Fingers and mortar must stay out of a rack-and-pinion lift. There is one on each side of the machine, so 60 covers a year; the rack lies ahead of the shaft on both, and one design should fit either side.

Measure from the shaft's axis and from the inner face of the upright cheek that carries it.
- Pinion: 33 mm across, ending 27.5 mm from the cheek. The 12 mm shaft runs on inward.
- Rack, with a pad behind it: up to 40.6 mm from the axis. The rack's top rises to 43 mm above it.
- Deck below: top face 57 mm under the axis.
- Cheek: 94 mm wide from 10 mm below the axis upward, and 130 mm wide lower than 23 mm below it.
- A bushing on the deck begins 37 mm from the cheek.

A hex key must reach the pinion's set screw, 22.5 mm from the cheek. With the machine's foot and soles both on the floor, the screw faces rearward, 4.5° above level. No load beyond a knock.

Cheek and deck already close two sides, so the guard is a hood open towards both. It is symmetrical about the shaft, and one print fits left and right.

Inside it is 87.2 mm wide, which leaves 3 mm beside the pad, and its roof stands 48.6 mm above the axis, over the rack's highest point. It is 31 mm deep: the 2.4 mm end wall clears the pinion by 1.1 mm and stays 6 mm short of the bushing. A 16 mm eye passes the shaft. The lower edge stops 0.5 mm above the deck.

PETG is printed lying on the closed side, so the walls grow straight up without support. That needs no mould for 60 pieces.

The two screw bosses sit outside the walls, 31 mm below the axis, where the cheek is wide enough to back them. Their 2.4 mm holes take tapping screws. A 6 mm hole in each side wall, 4 mm above the axis, lets the hex key in; the screw's line crosses the wall about 3.6 mm above the axis.

The part in build123d (millimetres):

```python
"""Lift guard. Shuts a lift pinion and its rack in against the cheek and the deck; the small holes pass a key to the set screw.
x is measured from the shaft's axis, y upward from the floor, with the axis at y = 155, and z inward from the cheek's inner face."""

from dataclasses import dataclass
from build123d import *

X = Vector(1, 0, 0)
Z = Vector(0, 0, 1)
SIDES = (1, -1)
PITCH = {3: 0.5, 4: 0.7, 5: 0.8, 6: 1, 8: 1.25, 10: 1.5}
CLEARANCE = {3: 3.4, 4: 4.5, 5: 5.5, 6: 6.6, 8: 9, 10: 11}
COUNTERBORE = {4: 8, 5: 10, 6: 11, 8: 18}
SINK = 2.24  # head of ISO 10642 over its thread
LEAD_IN = 0.5
PINION_L = 25
LIFT_RACK_X = 168
DECK_Z = 86
DECK_T = 12
DECK_X = 178
LIFT_SHAFT_Z = 155
HOOD_DEPTH, HOOD_Y, HOOD_TOP, HOOD_WALL, HOOD_BOLT, HOOD_EYE = 31, 46, 206, 2.4, (51, 124), 16


@dataclass
class Holes:
    """A row of like holes: their mouths, the way that the drill goes, and how deep.
    kind: clear, sunk or bored (for a screw of that size), tapped (through), blind (tapped so deep), plain, dowel (reamed), seat (bored)."""

    kind: str
    size: float
    at: list
    way: Vector
    depth: float
    fine: float = 0
    through: bool = True

    @property
    def pitch(self):
        return self.fine or PITCH[self.size]

    @property
    def head_depth(self):
        return self.size + 0.5 if self.kind == "bored" else 0


def under(kind, size, points, depth, through=True):
    """Holes that enter a plate from its face at z = 0."""
    return Holes(kind, size, [(u, v, 0) for u, v in points], Z, depth, 0, through)


def drill(*rows):
    """Cuts rows of holes from the part that is being built."""
    sunk = dict(align=(Align.CENTER, Align.CENTER, Align.MIN), mode=Mode.SUBTRACT)
    for row in rows:
        with Locations(*[Plane(p, z_dir=row.way) for p in row.at]):
            Cylinder((CLEARANCE[row.size] if row.kind in ("clear", "sunk", "bored") else row.size) / 2, row.depth, **sunk)
            if row.kind == "sunk":
                Cone(SINK * row.size / 2, row.size / 2, (SINK - 1) * row.size / 2, **sunk)
            elif row.kind == "bored":
                Cylinder(COUNTERBORE[row.size] / 2, row.head_depth, **sunk)
            elif row.kind == "blind":
                Cylinder(round(row.size - row.pitch, 1) / 2, row.depth + 3 * row.pitch, **sunk)
            elif row.kind == "seat":
                Cone(row.size / 2 + LEAD_IN, row.size / 2, LEAD_IN, **sunk)


def both(*points):
    """Each point and its mirror image across the first axis' zero."""
    return [(s * p[0], *p[1:]) for p in points for s in SIDES]


def outline(*points, radius=0, symmetric=False):
    """A polygon with rounded corners; symmetric: the points are its right half, from the bottom up."""
    points = [*points, *[(-u, v) for u, v in reversed(points) if u]] if symmetric else points
    with BuildSketch(mode=Mode.PRIVATE) as sketch:
        Polygon(*points, align=None)
        if radius:
            fillet(sketch.vertices(), radius)
    return sketch.sketch


def block(x0, x1, y0, y1, z0, z1, mode=Mode.ADD):
    with Locations(((x0 + x1) / 2, (y0 + y1) / 2, (z0 + z1) / 2)):
        Box(abs(x1 - x0), abs(y1 - y0), abs(z1 - z0), mode=mode)


def rod(diameter, length, at=(0, 0, 0), way=Z, mode=Mode.ADD):
    with Locations(Plane(at, z_dir=way)):
        Cylinder(diameter / 2, length, align=(Align.CENTER, Align.CENTER, Align.MIN), mode=mode)


low, inner = DECK_Z + DECK_T + 0.5, HOOD_Y - HOOD_WALL
with BuildPart() as part:
    with BuildSketch():
        add(outline((HOOD_Y, low), (HOOD_Y, HOOD_TOP), radius=1, symmetric=True))
        with Locations(*both(HOOD_BOLT)):
            Circle(7)
        with Locations((0, LIFT_SHAFT_Z)):
            Circle(HOOD_EYE / 2, mode=Mode.SUBTRACT)
    extrude(amount=HOOD_DEPTH)
    block(-inner, inner, low, HOOD_TOP - HOOD_WALL, 0, HOOD_DEPTH - HOOD_WALL, Mode.SUBTRACT)
    drill(under("plain", 2.4, both(HOOD_BOLT), 12, through=False))
    rod(6, 2 * HOOD_Y, (-HOOD_Y, LIFT_SHAFT_Z + 4, DECK_X - LIFT_RACK_X + PINION_L / 2), X, Mode.SUBTRACT)

result = part.part
```
